Four long screws hold a servomotor's aluminium housings against its iron front flange, so 8,000 are needed a year. Each passes 6.6 mm holes and bites into an M6 thread, 12 mm deep, in the iron. From the iron's face to the top of the copper sealing washer under the head it is 251 mm. The washer is 10 mm across, and a housing wall rises 6 mm from the screw's axis. Together the four must hold a reaction torque of 64 N m by friction at about 70 mm radius. In service the motor warms by 90 degrees, and the aluminium between head and thread grows more than steel does.

Heat decides this screw. Over 251 mm the aluminium outgrows the steel by about 0.26 mm, which adds about 5 kN to a 5.35 mm shank. Tightened to 6 N m, about 5 kN, it ends near 10 kN, or 500 MPa on the thread. Class 8.8 yields at 640 MPa, so that is the class I need. Cold, the four still hold 0.15 × 20 kN × 0.07 m = 210 N m.

It is headed from 23MnB4 wire and its thread is rolled. The shank stays at 5.35 mm, the blank size from which rolling raises an M6 thread, and that slim length also stretches more softly.

At 260 mm long it enters the iron by 9 mm, one and a half diameters. The thread is 18 mm long. The wall leaves no room for a spanner round the head, so the head is a 10 mm cylinder, 6 mm high, with a 5 mm hexagon socket.

CAD program (OpenSCAD, mm):

```openscad
// Tie screw.

$fn = 96;

EDGE = 0.5;
TIE_D = 6;

// head as ISO 4762
TIE_L = 260;
TIE_THREAD_L = 18;
TIE_SHANK_D = 5.35;
TIE_HEAD_D = 10;
TIE_HEAD_H = 6;
TIE_KEY = 5;
TIE_KEY_DEPTH = 3.3;

eps = 0.01;

// The headed blank before its thread is rolled; z = 0 under the head.
module tie_screw_outline() {
    r = TIE_SHANK_D / 2;
    head = TIE_HEAD_D / 2;
    polygon([
        [0, -TIE_L],
        [r - EDGE, -TIE_L],
        [r, EDGE - TIE_L],
        [r, -0.3],
        [r + 0.3, 0],
        [head - 0.3, 0],
        [head, 0.3],
        [head, TIE_HEAD_H - EDGE],
        [head - EDGE, TIE_HEAD_H],
        [0, TIE_HEAD_H]
    ]);
}

// Half section of the thread, plain at its outside diameter.
module thread_outline() {
    translate([0, EDGE - TIE_L])
        square([TIE_D / 2, TIE_THREAD_L - EDGE]);
}

// Hexagon socket, TIE_KEY across flats.
module key_socket() {
    translate([0, 0, TIE_HEAD_H - TIE_KEY_DEPTH])
        cylinder(r = TIE_KEY / 2 / cos(30), h = TIE_KEY_DEPTH + eps, $fn = 6);
}

module screw() {
    difference() {
        rotate_extrude() {
            tie_screw_outline();
            thread_outline();
        }
        key_socket();
    }
}

screw();
```
